We need 12,000 rear brackets a year for a sealed servo motor. Each holds the rear bearing, brake and encoder. Depths run rearward from the joint face; connectors are at 90°, and angles run anticlockwise seen from the rear.

- Motor housing: bore 166 mm, 6.3 deep; four M10 on a 184 mm circle from 30°.
- Brake: 145.9 mm outside, 78 bore, depth 14 to 46; four M6 on a 131 mm circle from 30°, 4 mm dowel at 270°; 54 N m.
- Bearing sleeve: 66.09 mm outside, depth 30 to 48; 550 N across.
- Wave washer behind the bearing: 52 to 61 mm across, depth 46 to 48; pushes rearward with 170 N.
- Shaft tail: 20 mm, passes through.
- Encoder base: seats at depth 60, bore 88.3 mm; four M4 on a 116 mm circle from 45°.
- Encoder board fixings, ending at depth 65.8 on a 66 mm circle: M3 at 30°, 150° and 270°; 3 mm dowels at 0° and 190°.
- Brake receptacle: four M3 at 18.26 mm pitch, 99 mm above the axis, centred at depth 14.
- Seals: O-rings in the mouths of the housing's and the encoder base's bores, a gasket under the receptacle, and bonded washers, 11 mm across, under the heads of the brake's M6 screws.

The brake's 78 mm bore is empty at its rear end, so I let the bearing hub, 74 mm outside, reach forward into it. Bearing and brake then overlap by 16 mm instead of standing in line.

The shape is a cup with a wall of about 3.5 mm and a 4 mm web, covered in bosses. That suits die casting in A380, with one slide to core the lead passage under the receptacle. Seats and joint faces are machined afterwards.

The brake does not need a full machined ring. Eight ribs, 4 mm wide, are bored to 146 mm and centre it with 0.08 mm of play; four pads at depth 46 carry it. Its screws come through the web from behind, and a blind hole in a fifth pad takes the dowel.

Behind the web, five cast posts carry the board's three threads and two dowels. A 22 mm hole leaves 1 mm round the shaft's tail. The front spigot is 165.9 mm across and 6 long.

The model, in CadQuery:

```python
"""Rear bracket."""

from math import cos, radians, sin, tan
import cadquery as cq

STOCK = 0.5  # on die-cast faces that are machined
DRAFT, CORE_DRAFT, BLEND = 1.2, 2.5, 0.8
LEAD_IN = 0.5
REAM = 0.2
PITCH = {3: 0.5, 4: 0.7, 6: 1.0, 8: 1.25, 10: 1.5}
CLEARANCE = {3: 3.4, 4: 4.5, 6: 6.6, 10: 11}
FLANGE = 180
FLANGE_T = 18
TIE_R = 92
TIE_ANGLE = 30
TIE_M = 10
SLEEVE_WALL = 2
FRAME_L = 86
SPIGOT_L = 6
SPIGOT_WALL = 3
JOINT_R = 83
SPIGOT_PLAY = 0.05
END_PLAY = 0.3
HOUSING_Z = FLANGE_T + FRAME_L
HOUSING_L = 46
LUG_TOP = 89
LUG_IN = 34.5
LUG_OUT = 55.5
LUG_R = 2
LUG_ROOT = 65
LUG_KNEE = 76
BRACKET_Z, EAR_T = HOUSING_Z + HOUSING_L, 6.5
BRACKET_R, CUP_R, CUP_END_R, CUP_L = 86, 82.5, 80, 52
CUP_WALL = 3.5
BRAKE_SEAT, BRAKE_REGISTER_L, BRAKE_PAD_R, BRAKE_RIB_W, BRACKET_WEB = 46, 6, 6, 4, 48
BRAKE_DOWEL_D = 4
BRAKE_DOWEL_OUT = 4
BRAKE_DOWEL_HOLE = 4.2
BRAKE_DOWEL_ANGLE = 270
DOWEL_BOSS_H = 2.5
REAR_BEARING_R = 31
REAR_BEARING_W = 16
REAR_HUB_R, REAR_HUB_FACE, REAR_RELIEF_R, SHAFT_HOLE_R = 37, 30, 25, 11
WAVE_H = 2
REAR_SLEEVE_L = REAR_BEARING_W + WAVE_H
BASE_SEAT, COVER_JOINT_R, COVER_SPIGOT_L = 60, 44, 5.5
POST_R, POST_D, POST_TOP, POST_ANGLE = 33, 6.5, BASE_SEAT + COVER_SPIGOT_L + END_PLAY, 30
BOARD_DOWEL_D = 3
BOARD_DOWEL_IN = 7.5
BOARD_DOWEL_ANGLES = (0, 190)
PAD_W, PAD_L, PAD_AT, PAD_BORE, PAD_DEPTH, BRAKE_PAD_TOP = 27, 27.5, 14, 18, 23, 99  # the receptacle's pedestal
BASE_Z = BRACKET_Z + BASE_SEAT
BASE_L = 8
BASE_POST_H = 12
COVER_Z = BASE_Z + BASE_L
COVER_R = 48
COVER_SCREW_R = 58
COVER_EAR_R = 5
COVER_EAR_T = 6
COVER_M = 4
COVER_SCREW_L = 20
COVER_ENGAGED = COVER_SCREW_L - COVER_EAR_T - BASE_L
BRAKE_R = 73
BRAKE_CIRCLE_R = 65.5
BRAKE_M = 6
BOARD_Z = COVER_Z + BASE_POST_H
BOARD_R = 38
BOARD_T = 1.6
BOARD_SCREW_L = 25
BOARD_ENGAGED = BOARD_SCREW_L - (BOARD_Z + BOARD_T - BRACKET_Z - POST_TOP)
SMALL_SHELL = (25.4, 2, 18.26, 15.9, 14, 15, 6)  # size 10, thread 5/8-24 UNEF, with a commercial insert of finer contacts
GASKET_T = 0.8
SHELL_M = 3
SMALL_SCREW_L = 8
SMALL_ENGAGED = SMALL_SCREW_L - SMALL_SHELL[1] - GASKET_T


def polar(radius, angle):
    return radius * cos(radians(angle)), radius * sin(radians(angle))


def slope(height, angle=DRAFT):
    """How far a drafted wall leans over its height."""
    return height * tan(radians(angle))


def outline(*corners):
    """A sketch through corners (u, v); a third number rounds that corner."""
    points = [corner[:2] for corner in corners]
    sketch = cq.Sketch().polygon([*points, points[0]])
    for u, v, radius in (corner for corner in corners if len(corner) == 3):
        sketch.reset().vertices(cq.selectors.NearestToPointSelector((u, v, 0))).fillet(radius)
    return sketch.reset()


def turned(*corners):
    """A body of revolution; half its section through the axis has corners (radius, z)."""
    return cq.Workplane("XZ").placeSketch(outline(*corners)).revolve(360, (0, 0, 0), (0, 1, 0))


def turn_x(angle):
    return cq.Location((0, 0, 0), (1, 0, 0), angle)


def around(radius, count, start, z=0, forward=False):
    """Places on a bolt circle; their Z points rearward, or forward."""
    return [cq.Location((0, 0, 0), (0, 0, 1), start + 360 * k / count) * cq.Location((radius, 0, z)) * turn_x(180 if forward else 0)
            for k in range(count)]


def on_top(height, z):
    """A place on a connector pad, with its Z pointing up."""
    return cq.Location((0, height, z)) * turn_x(-90)


def placed(item, places):
    """Copies of an item, one at each place."""
    return cq.Workplane().newObject([item.val().moved(place) for place in places])


def shell_holes(shell):
    return [cq.Location((x * shell[2] / 2, y * shell[2] / 2, 0)) for x in (-1, 1) for y in (-1, 1)]


def tap_depths(size, engaged):
    """Depth of thread and of the drilled core for a screw that enters so far."""
    return engaged + 1.5 * PITCH[size], engaged + 3.5 * PITCH[size]


def tap_drill(size):
    return round(size - PITCH[size] + 0.001, 1)


def tapped(size, engaged, mouth=0.3):
    """A blind tapped hole, mouth at the origin, going down."""
    thread, drilled = tap_depths(size, engaged)
    r, core = size / 2, tap_drill(size) / 2
    return turned((0, 0), (r + mouth, 0), (r, -mouth), (r, -thread), (core, -thread), (core, -drilled),
                  (0, -drilled - core / tan(radians(59))))


def drilled(diameter, depth, mouth=0.3):
    """A plain hole with a chamfered mouth at the origin, going down."""
    r = diameter / 2
    return turned((0, 0), (r + mouth, 0), (r, -mouth), (r, -depth), (0, -depth))


def blind(diameter, depth, core=None, mouth=0.3):
    """A blind hole that ends in the drill's point, mouth at the origin, going down; if it is reamed, its core is drilled 1 deeper."""
    r, tip_r, floor = diameter / 2, (core or diameter) / 2, -depth - bool(core)
    return turned((0, 0), (r + mouth, 0), (r, -mouth), (r, -depth), *[(tip_r, -depth), (tip_r, floor)] * bool(core),
                  (0, floor - tip_r / tan(radians(59))))


def board_dowels(z):
    return [cq.Location((*polar(POST_R, angle), z)) for angle in BOARD_DOWEL_ANGLES]


def lug():
    """The outline of an ear for an M10 screw."""
    return outline((LUG_ROOT, LUG_IN), (LUG_TOP, LUG_IN, LUG_R), (LUG_TOP, LUG_OUT, LUG_R), (LUG_KNEE, LUG_OUT, 2 * LUG_R),
                   (LUG_ROOT, LUG_OUT - LUG_KNEE + LUG_ROOT))


def drafted(sketch, z, height, angle=DRAFT):
    """Narrows away from its sketch at z, upward or downward."""
    return cq.Workplane("XY", origin=(0, 0, z)).placeSketch(sketch).extrude(height, taper=angle)


def pin(diameter, length, angle=2):
    """A drafted boss or core pin that stands on the origin."""
    return cq.Workplane(obj=cq.Solid.makeCone(diameter / 2, diameter / 2 - slope(length, angle), length))


def blended(body, feature):
    """Adds a feature to a body and rounds the edges along which they meet."""
    skins = [cq.Compound.makeCompound(item.faces().vals()) for item in (feature, body)]

    def is_root(edge):
        middle = cq.Vertex.makeVertex(*edge.positionAt(0.5).toTuple())
        return all(skin.distance(middle) < 1e-3 for skin in skins)

    return body.union(feature).edges().filter(is_root).fillet(BLEND)


def pad_cuts(shell, engaged):
    """What the mill takes from a pedestal: its top, and four blind tapped holes."""
    top = cq.Workplane().box(2 * shell[0], 2 * shell[0], 5, centered=(True, True, False))
    return top.union(placed(tapped(SHELL_M, engaged), shell_holes(shell)))


def small_pedestal(top, foot):
    """A drafted block for a small receptacle, with stock on its top"""
    high = top + 0.3 + slope(PAD_L, 1)
    return drafted(outline((-PAD_W / 2, foot), (PAD_W / 2, foot), (PAD_W / 2, high), (-PAD_W / 2, high)), -STOCK, PAD_L + STOCK, 1)


def small_core(top, above=3):
    """The lead passage through a small pedestal"""
    return placed(pin(PAD_BORE + 2 * slope(above), PAD_DEPTH + above, DRAFT), [on_top(top + above, PAD_AT) * turn_x(180)])


def rear_bracket_casting():
    """As it leaves the die, which parts at the joint face; a slide cores the pedestal."""
    tip, hub, seat = -SPIGOT_L - STOCK, REAR_HUB_FACE - STOCK, BASE_SEAT + STOCK
    ledge, floor = BRAKE_SEAT - STOCK, REAR_HUB_FACE + REAR_SLEEVE_L - STOCK
    sleeve_r, rim = REAR_BEARING_R + SLEEVE_WALL - STOCK, BASE_SEAT + COVER_SPIGOT_L + STOCK
    spigot_in = COVER_JOINT_R - SPIGOT_WALL
    body = (
        turned((0, tip), (JOINT_R + STOCK, tip), (JOINT_R + 2 * STOCK, -STOCK, STOCK), (BRACKET_R, -STOCK), (BRACKET_R - slope(EAR_T, 2), EAR_T, 1),
               (CUP_R, EAR_T, 1), (CUP_END_R, CUP_L, 5), (COVER_R + 0.5, CUP_L, 1), (COVER_R, seat), (COVER_JOINT_R + 2 * STOCK, seat, STOCK),
               (COVER_JOINT_R + STOCK, rim), (spigot_in, rim), (spigot_in - 0.6, CUP_L, 1.5), (0, CUP_L))
        .union(placed(drafted(lug(), -STOCK, EAR_T + STOCK, 2), around(0, 4, 0)))
        .union(small_pedestal(BRAKE_PAD_TOP, BRAKE_R))
        .union(placed(pin(2 * COVER_EAR_R - 0.2, seat - CUP_L + 1), around(COVER_SCREW_R, 4, 45, CUP_L - 1)))
        .union(placed(pin(POST_D + 2 * slope(POST_TOP - CUP_L, 2), POST_TOP + STOCK - CUP_L + 1),
                      around(POST_R, 3, POST_ANGLE, CUP_L - 1) + board_dowels(CUP_L - 1)))
    )
    body = blended(body, placed(pin(2 * BRAKE_DOWEL_D, DOWEL_BOSS_H + 1, 8), around(BRAKE_CIRCLE_R, 1, BRAKE_DOWEL_ANGLE, CUP_L - 1)))
    # The brake's room, the bearing hub and its cored seat
    body = body.cut(
        turned((0, tip), (JOINT_R - SPIGOT_WALL, tip), (CUP_END_R - CUP_WALL, BRACKET_WEB, 2), (REAR_HUB_R + 0.8, BRACKET_WEB, 1.5),
               (REAR_HUB_R, hub), (sleeve_r, hub), (sleeve_r - slope(REAR_SLEEVE_L, 1.5), floor, BLEND), (REAR_RELIEF_R, floor), (REAR_RELIEF_R - 1, floor + 1.5, BLEND),
               (SHAFT_HOLE_R - STOCK, floor + 1.5), (SHAFT_HOLE_R - 1.5 * STOCK, CUP_L), (0, CUP_L)))
    # Four pads carry the brake, a fifth takes its dowel, and eight ribs centre it
    pads = placed(pin(2 * BRAKE_PAD_R + 1, BRACKET_WEB + 1 - ledge, 8),
                  around(BRAKE_CIRCLE_R, 4, TIE_ANGLE, BRACKET_WEB + 1, forward=True)
                  + around(BRAKE_CIRCLE_R, 1, BRAKE_DOWEL_ANGLE, BRACKET_WEB + 1, forward=True))
    body = blended(body, pads)
    guide = outline((BRAKE_R - 2 * STOCK, -BRAKE_RIB_W / 2, 1.5), (CUP_END_R - 1, -BRAKE_RIB_W / 2), (CUP_END_R - 1, BRAKE_RIB_W / 2),
                    (BRAKE_R - 2 * STOCK, BRAKE_RIB_W / 2, 1.5))
    rib = drafted(guide, BRACKET_WEB + 0.5, BRAKE_SEAT - BRAKE_REGISTER_L - BRACKET_WEB, CORE_DRAFT)
    body = blended(body, placed(rib, around(0, 8, 22.5)))
    return body.cut(small_core(BRAKE_PAD_TOP))


spigot_r, cover_r = JOINT_R - SPIGOT_PLAY, COVER_JOINT_R - SPIGOT_PLAY
seat_r, floor, rim = REAR_BEARING_R + SLEEVE_WALL, REAR_HUB_FACE + REAR_SLEEVE_L, BASE_SEAT + COVER_SPIGOT_L
register = BRAKE_SEAT - BRAKE_REGISTER_L
part = (
    rear_bracket_casting()
    # Joint face and spigot
    .cut(turned((FLANGE, 0), (spigot_r, 0), (spigot_r, LEAD_IN - SPIGOT_L), (spigot_r - LEAD_IN, -SPIGOT_L), (0, -SPIGOT_L), (0, -SPIGOT_L - 1),
                (FLANGE, -SPIGOT_L - 1)))
    # Register for the brake, hub face, sleeve seat and shaft hole
    .cut(turned((BRAKE_R + 1, 0), (BRAKE_R + 1, register + 0.5), (BRAKE_R, register + 1.5), (BRAKE_R, BRAKE_SEAT), (COVER_R, BRAKE_SEAT), (COVER_R, REAR_HUB_FACE), (seat_r + LEAD_IN, REAR_HUB_FACE),
                (seat_r, REAR_HUB_FACE + LEAD_IN), (seat_r, floor), (SHAFT_HOLE_R, floor), (SHAFT_HOLE_R, CUP_L), (0, CUP_L), (0, 0)))
    # Seat and spigot for the encoder's base, and the tops of the posts
    .cut(turned((BRACKET_R, BASE_SEAT), (cover_r, BASE_SEAT), (cover_r, rim - LEAD_IN), (cover_r - LEAD_IN, rim), (BOARD_R + 1, rim), (BOARD_R + 1, POST_TOP),
                (0, POST_TOP), (0, POST_TOP + 1), (BRACKET_R, POST_TOP + 1)))
    .cut(placed(drilled(CLEARANCE[TIE_M], EAR_T), around(TIE_R, 4, TIE_ANGLE, forward=True)))
    .cut(placed(drilled(CLEARANCE[BRAKE_M], CUP_L - BRAKE_SEAT), around(BRAKE_CIRCLE_R, 4, TIE_ANGLE, CUP_L)))
    .cut(placed(tapped(COVER_M, COVER_ENGAGED), around(COVER_SCREW_R, 4, 45, BASE_SEAT)))
    .cut(placed(tapped(SHELL_M, BOARD_ENGAGED), around(POST_R, 3, POST_ANGLE, POST_TOP)))
    .cut(placed(blind(BOARD_DOWEL_D, BOARD_DOWEL_IN, BOARD_DOWEL_D - REAM), board_dowels(POST_TOP)))
    .cut(placed(blind(BRAKE_DOWEL_HOLE, BRAKE_DOWEL_OUT + END_PLAY), around(BRAKE_CIRCLE_R, 1, BRAKE_DOWEL_ANGLE, BRAKE_SEAT, forward=True)))
    .cut(placed(pad_cuts(SMALL_SHELL, SMALL_ENGAGED), [on_top(BRAKE_PAD_TOP, PAD_AT)]))
)

result = part
```
